A depth camera sits on a horizontal 16 mm tube above our robot's shoulders. Design the front half of its enclosure; a rear half closes it from behind. The datum is the camera's optical centre line and the plane through the tube's axis, where the halves meet.

The camera has rounded ends and measures 90 x 25 x 25 mm, at 72 g. Its raised front glass is 83 x 14 mm. The tube runs 4.5 mm below the centre line, and the lead leaves the tube's front and enters the camera's back.

The rear half brings four M3 screws at ±34 mm across and ±17.5 mm up and down. A fifth M3 screw passes through 3.4 mm holes in the tube, 51 mm to the robot's left, and must stop the unit from turning. Indoor use, with occasional service. 200 a year.

Aim must not drift, so the fifth screw ends in this half: it pins housing and tube together, where clamping alone could slip round. The tube's 3.4 mm holes still leave the screw 0.2 mms' play each way, which at the tube's 8 mm radius lets the aim slip by 1.4 degrees. I ask the tube's designer to drill them 3.1 mm instead, which leaves 0.4 degrees; this half stays the same. The screws hold in brass inserts set into 8 mm deep holes, since threads in nylon would wear with service.

The shape is a rounded oblong of 118 x 46 mm, 44 mm deep. That leaves about 10 mm above and below the camera for the four inserts. The pocket has 0.2 mm round the camera and ends at a 2 mm front wall with an 84 x 15 mm window. The camera's back then lies 17 mm from the parting plane, so the lead has 9 mm to turn in front of the tube. Nothing in the pocket keeps the camera from sliding back through those 9 mm, so it is glued to the front wall with neutral-cure silicone, on the 5 mm strips above and below the window. For service the two come off the tube as one. A small raised bead frames the window.

Collars, 21 mm across, follow the tube out to 124 mm overall. The parting face stands 0.2 mm back, so the halves grip the tube before they touch.

PA12 powder printing makes the pocket, saddle and collars in one piece at this volume.

The part in FreeCAD (millimetres):

```python
"""Camera housing. Two halves that close round the tube, here called the hoop. z = 0 is the plane through the tube's axis, and each half's parting face is at z = 0.2; the camera's centre line is x = y = 0, with y up. In the front half z points forward and x to the robot's left."""

import FreeCAD as App
import Part
from FreeCAD import Vector


def grid(xs, ys):
    return [(x, y) for x in xs for y in ys]


def both(value):
    return (-value, value)


def slot(length, width, z, height):
    """An upright solid with round ends, centred on x = y = 0 and standing on z."""
    r = width / 2
    x = length / 2 - r
    outline = Part.Wire([
        Part.LineSegment(Vector(-x, -r, z), Vector(x, -r, z)).toShape(),
        Part.Arc(Vector(x, -r, z), Vector(x + r, 0, z), Vector(x, r, z)).toShape(),
        Part.LineSegment(Vector(x, r, z), Vector(-x, r, z)).toShape(),
        Part.Arc(Vector(-x, r, z), Vector(-x - r, 0, z), Vector(-x, -r, z)).toShape(),
    ])
    return Part.Face(outline).extrude(Vector(0, 0, height))


def along_x(d, length, y):
    return Part.makeCylinder(d / 2, length, Vector(length / 2, y, 0), Vector(-1, 0, 0))


def insert_holes(points, z, m, depth):
    """For heat-set inserts."""
    return [Part.makeCylinder((m + 1) / 2, depth + 0.5, Vector(x, y, z - 0.5)) for x, y in points]


HOOP_Z = 1557.5
HOOP_D = 16
CAMERA_Z, CAMERA_HOUSING, CAMERA_FRONT, CAMERA_WINDOW = 1562, (118, 46), 44, (84, 15)
CAMERA_BEAD = (2, 1)  # round the window: width and height
CAMERA_COLLAR = (21, 124)  # where the hoop enters the housing: diameter, and length over both
CAMERA, CAMERA_LOCK_X = (90, 25, 25), 51  # one screw goes through the hoop and fixes the camera's aim

camera_screws = grid(both(34), both(CAMERA[1] / 2 + 5))
camera_lock = [(CAMERA_LOCK_X, HOOP_Z - CAMERA_Z)]

depth = CAMERA_FRONT
housing = slot(*CAMERA_HOUSING, 0.2, depth - 0.2)
top_edges = [e for e in housing.Edges if e.BoundBox.ZMin > depth - 0.01]
housing = housing.makeFillet(5, top_edges)

housing = housing.fuse(along_x(*CAMERA_COLLAR, HOOP_Z - CAMERA_Z)).removeSplitter()
housing = housing.cut(along_x(HOOP_D, 200, HOOP_Z - CAMERA_Z))
housing = housing.cut(Part.makeBox(200, 100, 50, Vector(-100, -50, 0.2 - 50)))

housing = housing.cut(slot(CAMERA[0] + 0.4, CAMERA[1] + 0.4, 0, depth - 2))  # the camera is glued to the wall that this leaves
bead = slot(*(size + 2 * CAMERA_BEAD[0] for size in CAMERA_WINDOW), depth, CAMERA_BEAD[1])
housing = housing.fuse(bead).removeSplitter()
housing = housing.cut(slot(*CAMERA_WINDOW, 0, depth + CAMERA_BEAD[1]))

for hole in insert_holes(camera_screws, 0.2, 3, 8) + insert_holes(camera_lock, HOOP_D / 2, 3, 8):
    housing = housing.cut(hole)

result = housing.removeSplitter()
Part.show(result)
```
